Needed: a seal between an LED lamp and the thin metal frame that holds it in the front of a firefighting robot. The lamp is pulled against the frame from behind, and its lens shines through a window.
- Lamp's face: 116 × 54 mm, corner radius 4.
- Window in the frame: 76 × 35 mm, corner radius 6, on the same centre. The lens, 75 × 34 mm, stands in it.
- Six M3 screws, from the centre: (±38, ±22) and (±53, 0) mm.
- Gap between lamp and frame when tightened: 1.2 mm.
- Hose jets, the lamp's own warmth and radiant heat.
- Two lamps a robot, so 200 a year.

The lens fills its window to within half a millimetre, so the rubber must not creep inward. I cut the gasket's window to the frame's own 76 × 35 mm and its outside to the lamp's 116 × 54 mm, which uses all the width there is.

It is not much. Above and below the window the band is 9.5 mm wide and has to hold the M3 screws. With 3.4 mm holes, 4.4 mm of rubber remains toward the window's rounded corners and 3.3 mm toward the outside. Larger holes would be easier to fit but would eat into that.

Silicone takes the heat from both sides. It has to be firm closed-cell sponge. Solid rubber keeps its volume: squeezed by a fifth, the 9.5 mm band would spread to 11.9 mm, about 1.2 mm each way, and press on the lens. Sponge gives way in its own cells. The sheet is 1.5 mm thick and is squeezed by a fifth into the 1.2 mm gap. Sponge does not stop the screws, so they are turned until the gap is right, not to a torque, and set with threadlocker. Laser cutting holds such narrow lands and needs no die.

CAD program (FreeCAD, mm):

```python
"""Lens gasket."""

import FreeCAD as App
import Part
from FreeCAD import Vector

BOTH = (1, -1)
CLEAR = {3: 3.4, 4: 4.5, 5: 5.5, 6: 6.6, 8: 9, 10: 11, 16: 18}
GASKET_T, SQUEEZE = 1.2, 0.2  # a gasket as fitted, and the share by which it is squeezed
LAMP_SCREWS = [(38 * a, 22 * b) for a in BOTH for b in BOTH] + [(53 * a, 0) for a in BOTH]
LENS_WINDOW = (76, 35)
LAMP_FACE = (116, 54)


def rounded_plate(length, width, radius, thickness):
    plate = Part.makeBox(length, width, thickness, Vector(-length / 2, -width / 2, 0))
    uprights = [e for e in plate.Edges if abs(e.CenterOfMass.z - thickness / 2) < 1e-6]
    return plate.makeFillet(radius, uprights)


def frame(outside, window, thickness, screws=(), clear=0, radius=6):
    cuts = [rounded_plate(*window, radius, thickness)]
    for x, y in screws:
        cuts.append(Part.makeCylinder(clear / 2, thickness, Vector(x, y, 0)))
    return rounded_plate(*outside, 4, thickness).cut(cuts)


fitted = GASKET_T

sheet = frame(LAMP_FACE, LENS_WINDOW, fitted / (1 - SQUEEZE), LAMP_SCREWS, CLEAR[3])

result = sheet
Part.show(result)
```
